A stepper motor's rotor has four iron cores, each 16.5 mm long, built up from thin sheets. This is the sheet; 6.4 million are needed a year.

- It turns inside a toothed stator of 50 mm bore with a 0.1 mm gap a side, ground once the rotor is assembled. With two phases it must give 200 steps a turn.
- Shaft seat: 17.04 mm over a knurl. A groove along it is 3.02 mm wide with its floor at 7.65 mm radius. The cores reach the seat over a 15 mm bearing journal.
- Two of the cores must stand half a tooth pitch from the other two, with all four located by that one groove. All use the same sheet, except for the last of each core's 33. That one is a separate part, pierced where this one has pegs, so that no peg stands out of the core's end and holds a magnet off.
- Ring magnets 47 mm outside and 17.4 mm inside lie flat against the cores.
- Each core passes about 2.1 N m to the shaft.
- The sheets of a core must hold together before they are pressed on.

With two phases, 200 steps take 50 teeth. They are 1.2 mm wide at the tip and 1.3 mm deep, with flanks that widen them toward the root. The roots lie on 47.2 mm, so a centred 47 mm magnet lies just inside them.

The half-pitch shift comes from the tab that enters the shaft's groove. It is 3 mm wide and stands a quarter pitch, 1.8°, from the teeth. A core that is turned over has its teeth a quarter pitch to the other side, hence half a pitch from its neighbour. One outline serves all four cores.

The sheets are 0.5 mm M400-50A from a progressive die. Four half-sheared pegs, 3 mm across at 16 mm radius, lock each to the next. They are evenly spaced and only 0.25 mm high. The 17 mm bore grips the knurl by 0.04 mm.

CAD program (FreeCAD, mm):

```python
"""Rotor lamination."""

import math

import FreeCAD as App
import Part
from FreeCAD import Vector

SHEET = 0.5  # thinly coated, so that a stack is 98% iron
BORE = 50  # H6
AIR_GAP = 0.1
ROTOR_TEETH = 50
TOOTH_WIDTH = 1.2
TOOTH_DEPTH = 1.3
TOOTH_FLANK = 16  # degrees
TOOTH_ROOT_RADIUS = 0.3
LOCK_D = 3  # half-sheared pegs that lock sheet to sheet; the die makes them 0.02 tight in their pits, drawn size for size
LOCK_HEIGHT = 0.25
ROTOR_LOCK_R = 16
ROTOR_LOCKS = 4
INDEX_WIDTH, INDEX_R, INDEX_CORNER = 3, 7.75, 0.2  # the tab in a rotor sheet's bore; its tip passes over the journal
INDEX_TURN = 90 / ROTOR_TEETH  # teeth to tab, a quarter pitch: a core that is turned over stands half a tooth on
SEAT_D = 17
ROTOR_D = BORE - 2 * AIR_GAP
AXIS = Vector(0, 0, 1)


def tan(degrees):
    return math.tan(math.radians(degrees))


def turned(point, degrees):
    """A point of the cross-section, turned about the axis."""
    return App.Rotation(AXIS, degrees).multVec(Vector(*point))


def tooth_gap_corners(radius, pitch, beyond=SHEET):
    """One gap between teeth whose tips lie on that radius, on the x axis, cut inward. Its mouth lies beyond the tips."""
    half = (radius * math.radians(pitch) - TOOTH_WIDTH) / 2
    mouth = [radius + beyond, half + beyond * tan(TOOTH_FLANK)]
    root = [radius - TOOTH_DEPTH, half - TOOTH_DEPTH * tan(TOOTH_FLANK)]
    return [(mouth[0], -mouth[1]), (root[0], -root[1]), (root[0], root[1]), (mouth[0], mouth[1])]


def upright_edges(shape):
    """The edges that run through the sheet's thickness."""
    return [e for e in shape.Edges if e.BoundBox.ZLength > SHEET]


def tooth_gap(radius, pitch):
    points = [Vector(x, y, -SHEET) for x, y in tooth_gap_corners(radius, pitch)]
    gap = Part.Face(Part.makePolygon(points + points[:1])).extrude(Vector(0, 0, 3 * SHEET))
    root_edges = [e for e in upright_edges(gap) if e.CenterOfMass.x < radius]
    return gap.makeFillet(TOOTH_ROOT_RADIUS, root_edges)


ROTOR_GAP_ANGLES = [INDEX_TURN + k * 360 / ROTOR_TEETH for k in range(ROTOR_TEETH)]
ROTOR_LOCKS_AT = [turned((ROTOR_LOCK_R, 0, 0), k * 360 / ROTOR_LOCKS) for k in range(ROTOR_LOCKS)]

# index tab
tab = Part.makeBox(INDEX_WIDTH, INDEX_WIDTH, 3 * SHEET, Vector(-INDEX_WIDTH / 2, INDEX_R, -SHEET))
tab = tab.makeFillet(INDEX_CORNER, upright_edges(tab))

# the bore's seam is turned into the tab, which removes it
bore = Part.makeCylinder(SEAT_D / 2, 3 * SHEET, Vector(0, 0, -SHEET))
bore = bore.rotated(Vector(0, 0, 0), AXIS, 90).cut(tab)

gap = tooth_gap(ROTOR_D / 2, 360 / ROTOR_TEETH)
gaps = [gap.rotated(Vector(0, 0, 0), AXIS, a) for a in ROTOR_GAP_ANGLES]

pits = [Part.makeCylinder(LOCK_D / 2, LOCK_HEIGHT, p) for p in ROTOR_LOCKS_AT]
pegs = [Part.makeCylinder(LOCK_D / 2, LOCK_HEIGHT, p + Vector(0, 0, SHEET)) for p in ROTOR_LOCKS_AT]

sheet = Part.makeCylinder(ROTOR_D / 2, SHEET)
sheet = sheet.cut([bore] + gaps + pits)
sheet = sheet.multiFuse(pegs)

result = sheet.removeSplitter()
Part.show(result)
```
